The forearm housing of a robot arm is open at the rear for assembly, and needs a lid that technicians can take off. Origin on the elbow axis, z along the forearm.

- Flat seat 48.5 mm behind the axis, from z −10 to 133, about 104 mm wide. The housing's rear surface beyond it lies 58 mm behind the axis and should run on smoothly.
- M3 threads at y ±26, z −3 and y ±30, z 126.
- A tongue of the housing, 26 mm wide, stands up through the lid from z 106 to its end. It takes stop blows; the lid must not. Milling leaves its two roots, at z 133, rounded to a radius of up to 4.2 mm.
- Four air outlets, 7.5 mm across on an 8 mm square round z 85, must stay reachable. An oval plate, 44 × 20 mm, covers them, held by two 2.2 mm tapping screws 25 mm apart.
- IP40, so no gap of 1 mm.
- 1,000 a year.

A thin lid with a curved outside, 1,000 times a year, is a job for injection moulding. It is ABS, coloured in the mass, with a 2.2 mm wall.

The lid rises 9.5 mm from its seat and carries the housing's surface and rounded edges across the opening. It needs no end walls, because the casting closes both ends; a seam of 0.4 mm there stays under the 1 mm that IP40 allows.

Each M3 screw sits in a well 6.2 mm wide with a 2.5 mm floor, inside a boss, so heads lie sunk and clamp plastic directly on metal. A notch leaves about 0.55 mm round the tongue, and stop blows pass the lid by. But its two slanting corners, which clear the tongue's rounded roots, leave 1.5 mm or more, and with open space behind them the lid would miss IP40. So a rib 1.3 mm thick runs along each slanting edge, from the lid's skin down to the seat, and the gap ends blind on metal. At 0.6 of the wall's thickness, the ribs hardly mark the skin outside. The window over the air outlets is 16.5 mm square, just larger than their 15.5 mm, and the oval plate hides it. Two small bosses with holes 1.9 mm wide at the mouth take the plate's tapping screws. Notch, ribs and window have 1° of draft.

The part in CadQuery (millimetres):

```python
"""Elbow cover, drawn with its seat on z = 0 and its crown up. Here y is the brief's z, along the forearm from the elbow axis, and x is the brief's -y."""

import math
import cadquery as cq

CLEAR = {3: 3.4, 4: 4.5, 5: 5.5, 6: 6.6, 8: 9}


def both_sides(*spots):
    return [(way * u, v) for u, v in spots for way in (1, -1)]


DRAFT = 2
COVER_WALL, SEAM, WELL_D, WELL_FLOOR, COVER_BOSS = 2.2, 0.4, 6.2, 2.5, 10.5
BARREL_Y = 52
ELBOW_R, ELBOW_END, FOREARM_EDGE = 58, 164, 10
LID_SEAT, LID_FROM, LID_TO, LID_OVAL_Z = -48.5, -10, 133, 85
OVAL_SCREWS = both_sides((12.5, LID_OVAL_Z))
LID_SCREWS = both_sides((26, -3), (30, 126))
ANVIL_Y, ANVIL_Z = 13, 106  # a tongue of the casting stands in the cover's end, and takes the stop blows
NOTCH_RIB = 1.3  # thickness of the ribs that close the lid off at the tongue's rounded roots
OUTLET_WINDOW = 16.5


def elbow_skin(inset=0.0):
    """The rounded back of the elbow, drawn out to both sides of the parting at x = 0, with draft."""
    half, r = BARREL_Y - inset, ELBOW_R - inset
    r_end = r - half * math.tan(math.radians(DRAFT))
    return (
        cq.Workplane("YZ", origin=(0, ELBOW_END / 2, LID_SEAT))
        .slot2D(ELBOW_END + 2 * r, 2 * r)
        .workplane(offset=half)
        .slot2D(ELBOW_END + 2 * r_end, 2 * r_end)
        .loft(ruled=True)
        .faces(">X")
        .edges()
        .fillet(FOREARM_EDGE - inset)
        .mirror("YZ", union=True)
    )


def from_skin(inset, past):
    """The part of the skin above the seat, between the two ends of the cover."""
    start, end = LID_FROM + SEAM - past, LID_TO - SEAM + past
    block = (
        cq.Workplane("XY")
        .box(200, end - start, 100 + past, centered=(True, False, False))
        .translate((0, start, -past))
    )
    return elbow_skin(inset).intersect(block)


def cones(spots, r0, r1, height):
    cone = cq.Solid.makeCone(r0, r1, height)
    return cq.Workplane("XY").pushPoints(spots).eachpoint(lambda loc: cone.moved(loc))


def flared(half_outline, height):
    """A prism that widens upwards by 1 degree, on an outline given by its right half, from the bottom up."""
    grow = height * math.tan(math.radians(1))
    outline = [cq.Vector(u, v, 0) for u, v in half_outline]
    outline += [cq.Vector(-u, v, 0) for u, v in half_outline[::-1]]
    normals = []
    for a, b in zip(outline, outline[1:] + outline[:1]):
        along = (b - a).normalized()
        normals.append(cq.Vector(along.y, -along.x, 0))
    upper = [
        p + (m + n) * (grow / (1 + m.dot(n)))
        for p, m, n in zip(outline, normals[-1:] + normals[:-1], normals)
    ]
    return (
        cq.Workplane("XY")
        .polyline([(p.x, p.y) for p in outline])
        .close()
        .workplane(offset=height)
        .polyline([(p.x, p.y) for p in upper])
        .close()
        .loft(ruled=True)
    )


half, top = ANVIL_Y + SEAM, ELBOW_R + LID_SEAT
through = top + 1

# notch for the tongue, and window over the valves' outlets
notch = flared([(half, ANVIL_Z - SEAM), (half, LID_TO - 4), (half + 5, LID_TO + 1)], through)
grow = through * math.tan(math.radians(1))
window_foot = cq.Sketch().rect(OUTLET_WINDOW, OUTLET_WINDOW).vertices().fillet(4)
window_head = cq.Sketch().rect(OUTLET_WINDOW + 2 * grow, OUTLET_WINDOW + 2 * grow).vertices().fillet(4 + grow)
window = (
    cq.Workplane("XY", origin=(0, LID_OVAL_Z, 0))
    .placeSketch(window_foot, window_head.moved(cq.Location(cq.Vector(0, 0, through))))
    .loft()
)
outer = (
    from_skin(0, 0)
    .cut(notch)
    .cut(window)
    .cut(cones(OVAL_SCREWS, 0.8, 0.95, top))
)

# leaves a rib along each slanting edge of the notch, down to the seat
past = NOTCH_RIB * math.sqrt(2)
rib = flared([(half + past - 1, LID_TO - 5), (half + past + 5, LID_TO + 1)], top)

# the room under the cover, less its screw bosses
room = (
    from_skin(COVER_WALL, 1)
    .cut(cones(OVAL_SCREWS, 2.6, 2.9, top))
    .cut(rib)
    .cut(cones(LID_SCREWS, COVER_BOSS / 2, COVER_BOSS / 2 + 1, 40))
)

well_profile = [(0, 0), (CLEAR[3], 0), (CLEAR[3] + 0.1, WELL_FLOOR), (WELL_D, WELL_FLOOR), (WELL_D + 1.4, 40), (0, 40)]
well = (
    cq.Workplane("XZ")
    .polyline([(d / 2, z) for d, z in well_profile])
    .close()
    .revolve(360, (0, 0, 0), (0, 1, 0))
    .val()
)
screw_wells = cq.Workplane("XY").pushPoints(LID_SCREWS).eachpoint(lambda loc: well.moved(loc))

result = outer.cut(room).cut(screw_wells)
```
